- Purpose: holds one end of a bicycle's rear axle and ties two frame stays together. The same piece is wanted on both sides.
- Datum: the axle's normal place; x forward along the lower stay, y up.
- Axle: 10 mm, clamped by a nut and a 20 mm washer over the eye of a mudguard stay, bent from 4 mm wire. It must slide 11 mm each way to tension the chain, and the wheel must come out rearward.
- Lower stay: a flat end 29 mm wide on the inner face, centred on y = 0, from x = 24 to 46 mm.
- Upper stay: a flat end 24 mm wide on the outer face, starting at (17.6, 20.4) and rising at 64 degrees for 22 mm.
- The inner face is fixed by the 110 mm hub; thickness may grow outward.
- Loads: 500 N upward from the axle, 1.65 kN forward from the chain. In a skidding stop the left piece takes 1.9 kN upward: the coaster brake's arm holds 400 N of tyre drag, at 350 mm, on the lower stay 88 mm ahead of the axle (1.6 kN), and the wheel's load adds 0.3 kN.
- Rain and road salt; 100,000 a year.

A flat plate suits all three neighbours, because both stays arrive with flat ends and the axle nut needs a flat face. It is blanked from 4.76 mm S355 plate, which welds readily to the stays. With no bends or countersinks it fits either side.

The slot is 10.4 mm wide and open at the rear. It runs to x = 16 mm, where the 10 mm axle stops after 11 mm of forward travel.

The fingers above and below the slot are 10.8 mm deep. With the axle 11 mm back, it stands 14 mm behind the place where the plate deepens toward the upper stay. There 500 x 14 / 92 = 76 MPa, far below yield. In a skidding stop the left piece sees 1900 x 14 / 92 = 289 MPa if one finger bears it all, which is below the yield of 355 MPa by only a fifth. The chain's pull is held by the nut's clamping, and the closed end of the slot catches the axle if it slips.

Slot and fingers are both more than twice as wide as the plate is thick, so the blanking punch is sturdy. Corners are rounded.

The part in FreeCAD (millimetres):

```python
"""Dropout."""

import FreeCAD as App
import Part
from FreeCAD import Vector

END_T = 4.76
STAY_FLAT = 22
CHAIN_STAY_START = 24
REAR_AXLE = 10

slot, front = REAR_AXLE / 2 + 0.2, CHAIN_STAY_START + STAY_FLAT - 1

# corners (x, y, radius)
outline = [
    (-22, slot, 3), (16, slot, 5), (16, -slot, 5), (-22, -slot, 3), (-22, -16, 6), (front, -16, 4),
    (front, 15, 4), (32, 18, 4), (38, 33, 4), (15, 44, 4), (3, 16, 10), (-22, 16, 6),
]

points = [Vector(x, y, 0) for x, y, r in outline]
piece = Part.Face(Part.makePolygon(points + points[:1])).extrude(Vector(0, 0, END_T))
for x, y, r in outline:
    corner = Vector(x, y, END_T / 2)
    edge = min(piece.Edges, key=lambda e: e.CenterOfMass.distanceToPoint(corner))
    piece = piece.makeFillet(r, [edge])

result = piece
Part.show(result)
```
